- Job: carry fault current between a solar module's frame and the rail below it, at each module clamp. Also used under the earthing lugs. Every metal part must reach earth through less than 0.1 ohm.
- Datum: axis of the clamp's M8 bolt, on the rail's top face.
- Rail: a flat lip 11.5 to 21.5 mm out on each side of the datum, anodised 15 microns; the alloy yields at 240 MPa.
- Module frames: anodised flanges, starting 12.5 mm from the datum each way along the rail.
- Row ends: a frame on one side only. On the other, the clamp's heel stands 11.5 to 15 mm out and must be level with the frame's underside.
- Lug: flat foot, at least 19 mm from the datum every way.
- Load: the bolt pulls 5.6 kN; at a row end about 2.5 kN of it reaches the frame. Wind lifts each frame by 0.8 kN here.
- Outdoors, 25 years.
- 110,000 a year.

Anodising insulates, so the clip must cut into the metal above and below it. It is stamped from 0.5 mm stainless 304 strip, which needs no coating outdoors. The strip must be half-hard, which yields at about 760 MPa: a tooth bears 3 x 240 = 720 MPa as it sinks in, and soft 304, at about 210, could flatten instead.

Two pierced collars point up and two down. They stand 0.2 mm high, against a film of 15 microns on the rail. Each is a ring of 1.7 mm outside and 1.2 mm inside, 1.14 mm² in area. Pressing one home takes about 3 x 240 x 1.14 = 0.8 kN. The thin strip bends flat between upper and lower teeth at under 0.3 kN a tooth, so each of them then takes its own share of the load. The worst place is a row end, where the frame presses only the teeth on its own side of the bolt, with 2.5 kN. Four teeth there would get 0.63 kN each, about a quarter too little to press them home.

So each side of the bolt along the rail has only two: an upper tooth over one lip and a lower tooth over the other. On the far side of the bolt the lips are swapped. At a row end the upper tooth gets 2.5 x 13.5 / 30.5 = 1.1 kN and the lower one 1.4 kN, which is enough.

Under a clamp, all teeth lie 16.5 mm from the bolt along the rail. That is 4 mm inside the frame's edge and just beyond the end clamp's heel. Across the rail the upper teeth are 17 mm out and the lower ones 13.5 mm, so all of them stand over the lips.

The 40 mm square reaches under the heel as well as the frame, which keeps an end clamp level. The same clip then serves every place.

CAD program (CadQuery, mm):

```python
"""Earthing clip. Bonds module frames, or a lug, to the channel below."""

import cadquery as cq

HOLE_M8 = 9
CLIP_L, CLIP_W, CLIP_T, CLIP_CORNER = 40, 40, 0.5, 2
TOOTH_D, TOOTH_H = 1.2, 0.2  # 0.8 kN presses a tooth home; a row end gives it 1.1 or more, where eight teeth would get only 0.6
TEETH_UP, TEETH_DOWN = (34, 33), (27, 33)  # pitch across and along the rail: all stand between a lip and a module's frame
CLIP_BLANK = (CLIP_W, CLIP_L, TEETH_UP, TEETH_DOWN, (0,), HOLE_M8)


def teeth(clip, middle, teeth_up, teeth_down, thickness, height):
    """Pierced collars that bite through the anodising: two up on one diagonal, two down on the other, about y = middle."""
    for (across, along), z, lip in ((teeth_up, thickness, 1), (teeth_down, -height, -1)):
        diagonal = [(way * lip * across / 2, way * along / 2) for way in (-1, 1)]
        collars = (
            cq.Workplane("XY", origin=(0, middle, z))
            .pushPoints(diagonal)
            .circle((TOOTH_D + thickness) / 2)
            .extrude(height)
        )
        holes = (
            cq.Workplane("XY", origin=(0, middle, -height))
            .pushPoints(diagonal)
            .circle(TOOTH_D / 2)
            .extrude(thickness + 2 * height)
        )
        clip = clip.union(collars).cut(holes)
    return clip


def toothed(width, length, teeth_up, teeth_down, bolts, bolt_hole):
    """Flat stainless strip along y."""
    clip = (
        cq.Workplane("XY")
        .rect(width, length)
        .extrude(CLIP_T)
        .edges("|Z")
        .fillet(CLIP_CORNER)
        .faces(">Z")
        .workplane(origin=(0, 0, CLIP_T))
        .pushPoints([(0, y) for y in bolts])
        .hole(bolt_hole)
    )
    return teeth(clip, 0, teeth_up, teeth_down, CLIP_T, TOOTH_H)


result = toothed(*CLIP_BLANK)
```
